Design the crank that moves a shaker table on a 25 mm circle at up to 400 rpm. Heights are from the top of the mounting plate, up positive.

- Main bearings, bore 25, inner ring 32 across outside: −12 to 0 and 13 to 25 mm, with a loose sleeve between.
- Lip seal for a 30 mm shaft: 30 to 37 mm, pushed over from below on assembly. The bearing housing ends at 37.
- Counterweight, 12.7 mm plate: underside at 48.5 mm, two M6 screws.
- Table hub bearings, bore 20: 69 to 93 mm, held above by a circlip.
- Flywheel, bore 20: −30 to −12 mm, with a 6 × 6 × 14 key. An M8 screw from below clamps it and the main inner rings.

The table pulls with 372 N at 81 mm, and the counterweight with 307 N the other way at 55 mm. Humid air and ethanol reach the top. 600 a year.

The 25 mm circle sets the pin 12.5 mm off the main axis. I make shaft and pin from one bar of stainless 420, turned on two centres and then ground. It resists the damp air and can be hardened for the seal's lip.

From below come a 20 mm flywheel seat with keyway and M8 thread, then the 25 mm bearing seat. Both seats stop 0.5 mm short of the parts they carry, so the screw clamps the parts and not the shaft. Above the bearings a 28 mm shoulder tapers out to 30 mm and leads the seal's lip on.

A collar 54 mm across and 10 mm thick joins the two axes, 1.5 mm above the housing. It takes the counterweight's screws. The pin is 26 mm thick up to the hub bearings and 20 mm in them, with a circlip groove on top.

Bending is highest at the upper main bearing: (372 × 62 − 307 × 36) / 1534 = 8 MPa. Seats and stiffness set the sizes, not strength.

CAD program (FreeCAD, mm):

```python
"""Eccentric shaft."""

import FreeCAD as App
import Part
from FreeCAD import Vector

CORE_HOLE = {4: 3.3, 5: 4.2, 6: 5, 8: 6.8, 10: 8.5}
TAPS = {4: 13, 5: 13, 6: 13, 8: 20}  # depth of blind threads
THROW, FIT = 12.5, 0.01  # FIT: the bearings' interference on the diameter; the flywheel's seat has twice as much play
MAIN_BEARING = (25, 47, 12)
HUB_BEARING = (20, 42, 12)
HUB_BEARING_ZS = (69, 81)
COLLAR_Z = 38.5
WEIGHT_Z = 48.5
WEIGHT_SCREWS = [(-12, -14), (-12, 14)]
PIN_SHOULDER = 26
BELT_Z = -30
SEAT_D = 20
KEY_W = 6
KEY_L = 14
KEY_SUNK = 3.5
KEY_AT = -20.5
SHAFT_OUT = [(SEAT_D / 2 - FIT, BELT_Z + 0.5, 0.5), (SEAT_D / 2 - FIT, -11.5), ((MAIN_BEARING[0] + FIT) / 2, -11.5, 0.5),
             ((MAIN_BEARING[0] + FIT) / 2, 25), (14, 25), (15, 28.5), (15, COLLAR_Z), (27, COLLAR_Z, 0.5), (27, WEIGHT_Z)]  # the taper leads the seal's lip on
PIN_OUT = [(PIN_SHOULDER / 2, WEIGHT_Z), (PIN_SHOULDER / 2, HUB_BEARING_ZS[0]), ((HUB_BEARING[0] + FIT) / 2, HUB_BEARING_ZS[0]), ((HUB_BEARING[0] + FIT) / 2, 96, 0.5)]
PIN_GROOVE = (19, HUB_BEARING_ZS[1] + HUB_BEARING[2], 1.3)  # circlip to DIN 471


def outline(outer):
    """The closed half section of a turned piece."""
    ring = [*outer, (0, outer[-1][1]), (0, outer[0][1])]
    corners = []
    for before, (r, z, *cut), after in zip([ring[-1], *ring], ring, [*ring[1:], ring[0]]):
        corner = Vector(r, 0, z)
        if cut:
            for p in (before, after):
                corners.append(corner + (Vector(p[0], 0, p[1]) - corner).normalize() * cut[0])
        else:
            corners.append(corner)
    return Part.makePolygon([*corners, corners[0]])


def turned(outer):
    return Part.Face(outline(outer)).revolve(Vector(0, 0, 0), Vector(0, 0, 1), 360)


def ring(outer, bore, length, start=0):
    base = Vector(0, 0, start)
    return Part.makeCylinder(outer / 2, length, base).cut(Part.makeCylinder(bore / 2, length, base))


def tapped(d):
    """A blind thread under the origin, with its deeper core hole."""
    core, depth = CORE_HOLE[d] / 2, TAPS[d]
    end = -depth - d / 2
    return turned([(0.01, end - 0.6 * core), (core, end), (core, -depth), (d / 2, -depth), (d / 2, 0)])


def keyway():
    x = SEAT_D / 2 - KEY_SUNK
    r = KEY_W / 2
    low, high = KEY_AT - KEY_L / 2, KEY_AT + KEY_L / 2
    a, b = Vector(x, -r, low + r), Vector(x, -r, high - r)
    c, d = Vector(x, r, high - r), Vector(x, r, low + r)
    slot = Part.Wire([
        Part.LineSegment(a, b).toShape(),
        Part.Arc(b, Vector(x, 0, high), c).toShape(),
        Part.LineSegment(c, d).toShape(),
        Part.Arc(d, Vector(x, 0, low), a).toShape(),
    ])
    return Part.Face(slot).extrude(Vector(KEY_W, 0, 0))


throw = Vector(THROW, 0, 0)
shaft = turned(SHAFT_OUT).fuse(turned(PIN_OUT).translated(throw)).removeSplitter()
shaft = shaft.cut(ring(PIN_SHOULDER, PIN_GROOVE[0], PIN_GROOVE[2], PIN_GROOVE[1]).translated(throw))
for x, y in WEIGHT_SCREWS:
    shaft = shaft.cut(Part.makeCylinder(3, WEIGHT_Z - COLLAR_Z, Vector(x, y, COLLAR_Z)))
flip = App.Placement(Vector(0, 0, SHAFT_OUT[0][1]), App.Rotation(Vector(1, 0, 0), 180))
shaft = shaft.cut(tapped(8).transformed(flip.toMatrix()))
shaft = shaft.cut(keyway())

result = shaft.removeSplitter()
Part.show(result)
```
